The fastest wheel in a servo's gear train turns at about 4,100 rpm and reverses with every correction of the motor, so its inertia counts. An 8-tooth brass pinion (module 0.3, 20°, profile shift +0.5) drives it at 6.5:1 from 9 mm away, with up to 45 mN·m at the wheel. It must be joined to a steel pinion of 9 teeth, module 0.3 and shift +0.5, whose end is turned down to 3 mm over a length of 0.8 mm with its teeth still showing, and which runs on a fixed pin. Neighbours leave a greased space 16.3 mm across and 1.3 mm high. Make 30,000 a year.

Low inertia points to a thin, light disc. The tooth force is 45 / 7.8 = 5.8 N, which over 0.8 mm of face gives about 60 MPa, far below what 7075-T6 bears. In aluminium the wheel weighs about 0.4 g; in steel it would be about 1.1 g.

It has 52 teeth and a 15.9 mm tip. The driving pinion is shifted by +0.5, so the wheel takes -0.5 and the centre distance stays at 9 mm.

The middle is a toothed hole, broached to match the pinion's turned end, so the teeth carry the torque by their form. The fit is only 0.02 mm tight across the tips: enough to hold, without closing the steel pinion's bore on its pin. The disc is parted from bar, broached and hobbed, with no hub to get in the hob's way.

The part in build123d (millimetres):

```python
"""First wheel."""

import math
from build123d import *

PRESSURE_ANGLE, BACKLASH = 20, 0.02
WHEEL_1 = (0.3, 52, -0.5, 15.9)
PINION_1 = (0.3, 9, 0.5, 3.5)
PRESS, LIGHT_PRESS = 0.02, 0.01
STUB_1_D = 3
WHEEL_1_T = 0.8
UP = (Align.CENTER, Align.CENTER, Align.MIN)


def level(z):
    return Plane.XY.offset(z)


def polar(radius, angle):
    return radius * math.cos(angle), radius * math.sin(angle)


def root_diameter(gear):
    module, count, shift, _ = gear
    return module * (count - 2.5 + 2 * shift)


def teeth(gear, z, tip_d, thinned=BACKLASH):
    """Involute teeth, the first on +x."""
    module, count, shift, _ = gear
    alpha = math.radians(PRESSURE_ANGLE)
    base_r, root_r, tip_r = module * count / 2 * math.cos(alpha), root_diameter(gear) / 2, tip_d / 2
    at_base = (math.pi / 2 + 2 * shift * math.tan(alpha) - thinned / module) / count + math.tan(alpha) - alpha

    def half_tooth(radius):
        roll = math.acos(min(base_r / radius, 1))
        return at_base - math.tan(roll) + roll

    radii = (root_r, (root_r + tip_r) / 2, tip_r)
    pitch = 2 * math.pi / count
    with BuildSketch(level(z)) as outline:
        with BuildLine():
            for middle in (k * pitch for k in range(count)):
                rising = [polar(r, middle - half_tooth(r)) for r in radii]
                falling = [polar(r, middle + half_tooth(r)) for r in reversed(radii)]
                ThreePointArc(*rising)
                ThreePointArc(rising[-1], polar(tip_r, middle), falling[0])
                ThreePointArc(*falling)
                ThreePointArc(falling[-1], polar(root_r, middle + pitch / 2), polar(root_r, middle + pitch - half_tooth(root_r)))
        make_face()
    return outline.sketch


def stub_hole(pinion, stub_d, z):
    """The toothed hole for a pinion's stub: its teeth carry the torque, and it is only so tight that the pinion's bore stays free on its pin."""
    return teeth(pinion, z, stub_d - PRESS, BACKLASH + LIGHT_PRESS)


def gaps(gear, z):
    """What the hob takes from a blank."""
    with BuildSketch() as ring:
        Circle(gear[3] / 2 + 1)
        add(teeth(gear, 0, gear[3] + 0.02), mode=Mode.SUBTRACT)
    return level(z) * ring.sketch


with BuildPart() as wheel:
    Cylinder(WHEEL_1[3] / 2, WHEEL_1_T, align=UP)
    extrude(gaps(WHEEL_1, 0), WHEEL_1_T, mode=Mode.SUBTRACT)
    extrude(stub_hole(PINION_1, STUB_1_D, 0), WHEEL_1_T, mode=Mode.SUBTRACT)

result = wheel.part
```
